Grit must stay out of a model car's first gear pair, and the gear shaft needs its second bearing. This cover is to do both. Origin: the ground under the car's middle, x left, y rearward, z up.

It closes against a motor bracket at y 30.5, which has a raised pad 1.5 mm high and 19.45 mm in radius round the shaft, and pilot holes for 3 mm screws at x 20, z 17 and x 0, z 58.5. The shaft's axis is x 0, z 33. The gear is 37.4 mm across and ends at y 43; a 5 × 11 × 4 mm bearing follows from y 44 to 48. A coupling 10 mm across starts at y 50.5.

Beyond x -12.5 a separate cover takes over, which must come off while this one stays. The car's floor is at z 12.

The gear turns at 8,000 rpm and loads this bearing with about 20 N. Make 60 a year.

The bearing's position matters more than the shell, so the cover registers on the bracket's round pad with 0.15 mm of play, and the seat is reamed from inside.

It is powder-printed in PA12, like a thin cup with a boss: awkward to support on a filament printer, simple in powder. The wall is 1.8 mm and follows the gear at 19.6 mm radius, 0.9 mm outside the teeth. Near the floor the shell is cut off at z 12.3, which thins the wall to about 1.1 mm there.

A 15.5 mm boss holds the bearing, with 2.25 mm of wall round it. The seat is 4.3 mm deep, so the bearing is not squeezed endways, and a lip retains the outer ring. The boss ends at y 49.5, 1 mm short of the coupling.

Two ears, 4.5 mm thick, take the screws. The edge toward the other cover leaves a gap of 0.3 mm, so that one lifts away freely. Left bare, the gap would open straight onto the gears and let in sand finer than 0.3 mm. So the other cover's designer is asked for a lip along that cover's whole edge, roof and walls: 1 mm thick, lapping over the outside of this shell as far as x -10, with 0.3 mm of play. Until that cover has its lip, the joint does not keep all grit out. This cover cannot carry the lip: inside, the teeth leave only 0.9 mm, and outside it would catch the other cover's upper ear as that cover draws off. The shell stays plain under the lip, which ends 2.25 mm short of the boss. To come off, the other cover draws rearward past the motor's pinion, moves 3 mm to the right and lifts out.

The lip's play would still pass the finest sand, so stiff grease that suits plastics fills the lap: a full bead inside the lip before the other cover goes on, with both faces wiped clean and a fresh bead each time it has been off. Tape would not do, as the lip comes within 0.6 mm of the floor, where no finger can press it on.

The model, in CadQuery:

```python
"""Gear cover."""

import math
import cadquery as cq

TYRE_D = 66
AXLE_Z = TYRE_D / 2
BELLY = 8  # ground clearance
PLAY = 0.3  # gap to the floor and to the other cover, and endways at the bearing
CLEAR = 3.3  # for 3 mm screws
LEAD_IN = 0.4
MR115 = (5, 11, 4, 6.9)
SEAT_LIP = 9.2  # touches the outer ring only
SPUR_MODULE = 1
PINION_TEETH = 13
SPUR_TEETH = 36
GEAR_CENTRES = SPUR_MODULE * (PINION_TEETH + SPUR_TEETH) / 2
FLOOR_T = 4
FLOOR_TOP = BELLY + FLOOR_T
MOUNT_FACE = 30.5
MOUNT_PAD = 32
SPUR_BEARINGS = (MOUNT_PAD - MR115[2], 44)
COVER_WALL = 1.8
CASE_EARS = [(20, 17), (0, 58.5)]
CASE_SPLIT_X = -12.5  # the other cover's lip laps over the shell from here to x -10
CASE_EAR_T = 4.5


def across(y):
    """The x-z plane at y; it extrudes toward -y."""
    return cq.Workplane("XZ", origin=(0, y, 0))


def lever(plane, eye0, eye1, thickness):
    """Two eyes (x, y, radius) joined by their tangents."""
    (x0, y0, r0), (x1, y1, r1) = eye0, eye1
    along = math.atan2(y1 - y0, x1 - x0)
    open_by = math.acos((r0 - r1) / math.hypot(x1 - x0, y1 - y0))

    def rim(x, y, r, a):
        return (x + r * math.cos(along + a), y + r * math.sin(along + a))

    return (
        plane.moveTo(*rim(x0, y0, r0, open_by))
        .threePointArc(rim(x0, y0, r0, math.pi), rim(x0, y0, r0, -open_by))
        .lineTo(*rim(x1, y1, r1, -open_by))
        .threePointArc(rim(x1, y1, r1, 0), rim(x1, y1, r1, open_by))
        .close()
        .extrude(thickness)
    )


def gear_room(y, grow):
    """Round the spur and the motor's pinion and screws, `grow` larger than the room they need, from y to the mount."""
    depth = y - MOUNT_FACE
    spur = across(y).center(0, AXLE_Z).circle(19.6 + grow).extrude(depth)
    pinion = across(y).center(-GEAR_CENTRES, AXLE_Z).circle(16.6 + grow).extrude(depth)
    return spur.union(pinion)


def gear_shell(ears):
    """One side of the shell round spur and pinion, with its two ears."""
    roof = SPUR_BEARINGS[1] + 1
    shell = gear_room(roof + COVER_WALL, COVER_WALL)
    for x, z in ears:
        inward = cq.Vector(CASE_SPLIT_X - x, 0, AXLE_Z - z).normalized() * 5
        ear = lever(across(MOUNT_FACE + CASE_EAR_T), (x, z, 3.6), (x + inward.x, z + inward.z, 5), CASE_EAR_T)
        shell = shell.union(ear)
    screws = across(MOUNT_FACE + CASE_EAR_T).pushPoints(ears).circle(CLEAR / 2).extrude(CASE_EAR_T)
    shell = shell.cut(screws).cut(gear_room(roof, 0))
    side = (
        cq.Workplane("XY")
        .box(100, 100, 100, centered=False)
        .translate((CASE_SPLIT_X + PLAY / 2, 0, FLOOR_TOP + PLAY))
    )
    return shell.intersect(side)


seat = cq.Workplane("XZ", origin=(0, SPUR_BEARINGS[1], AXLE_Z))
lead_in_edge = cq.selectors.BoxSelector(
    (-6, SPUR_BEARINGS[1] - 0.1, AXLE_Z - 6),
    (6, SPUR_BEARINGS[1] + 0.1, AXLE_Z + 6),
    boundingbox=True,
)
cover = (
    gear_shell(CASE_EARS)
    .union(seat.circle(15.5 / 2).extrude(-(MR115[2] + 1.5)))
    .cut(seat.circle(MR115[1] / 2).extrude(-(MR115[2] + PLAY)))
    .cut(seat.circle(SEAT_LIP / 2).extrude(-6))
    .edges(lead_in_edge)
    .chamfer(LEAD_IN)
)

result = cover
```
